- Takes the thrust of a linear actuator into the side of a robot's boom, to raise it from level to upright.
- The boom is a 45 mm square tube of 6061 with a 5 mm wall. Datum: x along it from the shoulder, y from its centre plane, z from its axis.
- Actuator's eye: 22 mm wide, bore 10, cut square 11 mm past the bore's centre, with a 3 mm chamfer. Its centre lies at x 345, y -54, z -3.
- The rod, 22 mm thick, comes from the shoulder's side and stays within 8 to 17 degrees of the boom, from below.
- Thrust 6,000 N either way.
- Cable mounts sit on the same face at x 280 and 440; keep between 300 and 420.
- The actuator must come off with a hex key from outside.
- Outdoors. 150 a year.

The thrust acts 31.5 mm off the tube's face, so the joint sees 189 N m as well as 6,000 N. A solid 6061 block welded to the tube spreads this. Its foot is 55 mm long and 26 mm high: with one end rounded, 189,000 N mm / 10,900 mm³ = 17 MPa at the root if the thrust runs along the boom. With the rod at 17 degrees, 181 N m bends the foot along its length and 55 N m across its height: 181,000 / 12,000 + 55,000 / 5,600 = 25 MPa at the square end's corners, low enough for metal softened by welding.

The slot is 22.4 mm wide, open toward the shoulder and through the full height, so the rod can swing. It ends 17 mm past the pin, clear of the eye's end. Behind it, 25 mm of solid metal ties the outer ear to the inner one, at about 37 MPa with the rod at 17 degrees.

The pin is a standard 10 x 35 shoulder screw from outside. The hole is reamed 10 mm for 35 mm, through the outer ear and 3.8 mm into the inner one, and continues at M8. That ear is 20 mm thick, which leaves length for the thread. Milling suits a single block at this number.

The part in CadQuery (millimetres):

```python
"""Lift fork."""

import cadquery as cq

LIFT_PIN = (345, -3)
LIFT_PIN_D = 10
FORK_Y = (21, 74)
FORK_SLOT = (42.8, 65.2)
OUTER = 45

SHOULDER_SCREW_L = 35


def shoulder_screw_hole(place):
    """For an ISO 7379 screw across a fork: reamed for the shoulder, tapped beyond it."""
    reamed = cq.Workplane("XZ", origin=place).circle(LIFT_PIN_D / 2).extrude(-SHOULDER_SCREW_L)
    tapped = cq.Workplane("XZ", origin=place).circle(8 / 2).extrude(-(FORK_Y[1] - FORK_Y[0] + 1))
    return reamed.union(tapped)


r, (x, z) = 13, LIFT_PIN

fork = (
    cq.Workplane("XZ", origin=(0, -OUTER / 2, 0))
    .moveTo(x, z - r)
    .lineTo(x + 42, z - r)
    .lineTo(x + 42, z + r)
    .lineTo(x, z + r)
    .threePointArc((x - r, z), (x, z - r))
    .close()
    .extrude(FORK_Y[1] - OUTER / 2)
    .edges("|Y and >X")
    .fillet(2)
)

slot = cq.Workplane("XY", origin=(x - 30, -FORK_SLOT[1], z - r - 1)).box(
    47, FORK_SLOT[1] - FORK_SLOT[0], 2 * (r + 1), centered=False
)

result = fork.cut(slot).cut(shoulder_screw_hole((x, -FORK_Y[1], z)))
```
